A work cradle tilts half a turn either way about a level pivot, and the leads of a motor on it must follow. They wind on this part, which turns with the cradle.

- Datum: pivot axis, and the outer face of the cradle's arm.
- The pivot pin has a 36 mm body over the first 31 mm.
- A fixed upright stands 33 mm from the arm's face. Nothing may rub on it.
- The arm has an M4 thread 26 mm from the axis.
- Leads: two of 5 mm and one of 3 mm, side by side. They must not bend tighter than 7.5 times their diameter, measured to the lead's centre.
- Load: only the pull of the leads. Glue may drip on it.
- 60 a year.

The 5 mm leads set the diameter: 7.5 x 5 = 37.5 mm to the lead's centre, so the drum is 70 mm across. It is 31 mm long, which leaves 2 mm to the fixed upright. An 85 mm flange, 3 mm thick, at the outer end keeps the leads off that upright. It stands 7.5 mm above the drum, one and a half times the thickness of a 5 mm lead. A 75 mm flange would stand only 2.5 mm high, half that thickness, and a sideways pull could draw a lead over it to rub on the upright. The arm itself guides them on the other side over most of the turn. That leaves 28 mm of width for 13 mm of leads.

It is round with one bore, so it is turned from 6061-T6 bar, 88.9 mm across for the 85 mm flange. The bore is 36.4 mm, 0.4 mm over the pin, because the drum only has to sit there and carries no bearing load.

One M4 screw stops it turning. The head sits deep in a counterbore, 5 mm from the arm, so a short screw does and nothing sticks out at the end.

The part in OpenSCAD (millimetres):

```openscad
// Cable drum.

$fn = 192;

CLEARANCE = 4.5;   // M4
COUNTERBORE = 7.8;
LEAD_IN = 0.5;
PIVOT_BODY_D = 36;
// the spin drive's leads wind on the drum at 7.5 times their diameter, and the flange stands higher than a lead
DRUM_D = 70;
DRUM_FLANGE = [85, 3];
DRUM_L = 31;
DRUM_SCREW = [0, -26];
DRUM_SCREW_SEAT = 5;
DRUM_BORE = PIVOT_BODY_D + 0.4;
eps = 0.01;

// A bored hole with its lead-in; the drum's is loose on the pin and needs no close fit.
module seat(d, depth) {
    translate([0, 0, -eps]) {
        cylinder(d = d, h = depth + 2 * eps);
        cylinder(r1 = d / 2 + LEAD_IN + eps, r2 = d / 2 - eps, h = LEAD_IN + 2 * eps);
    }
}

// Hole for a cap screw whose head bears at this level.
module counterbored(level, top) {
    translate([0, 0, -eps])
        cylinder(d = CLEARANCE, h = level + 2 * eps);
    translate([0, 0, level])
        cylinder(d = COUNTERBORE, h = top - level + eps);
}

module cable_drum() {
    difference() {
        union() {
            cylinder(d = DRUM_D, h = DRUM_L);
            translate([0, 0, DRUM_L - DRUM_FLANGE[1]])
                cylinder(d = DRUM_FLANGE[0], h = DRUM_FLANGE[1]);
        }
        seat(DRUM_BORE, DRUM_L);
        translate(DRUM_SCREW)
            counterbored(DRUM_SCREW_SEAT, DRUM_L);
    }
}

cable_drum();
```
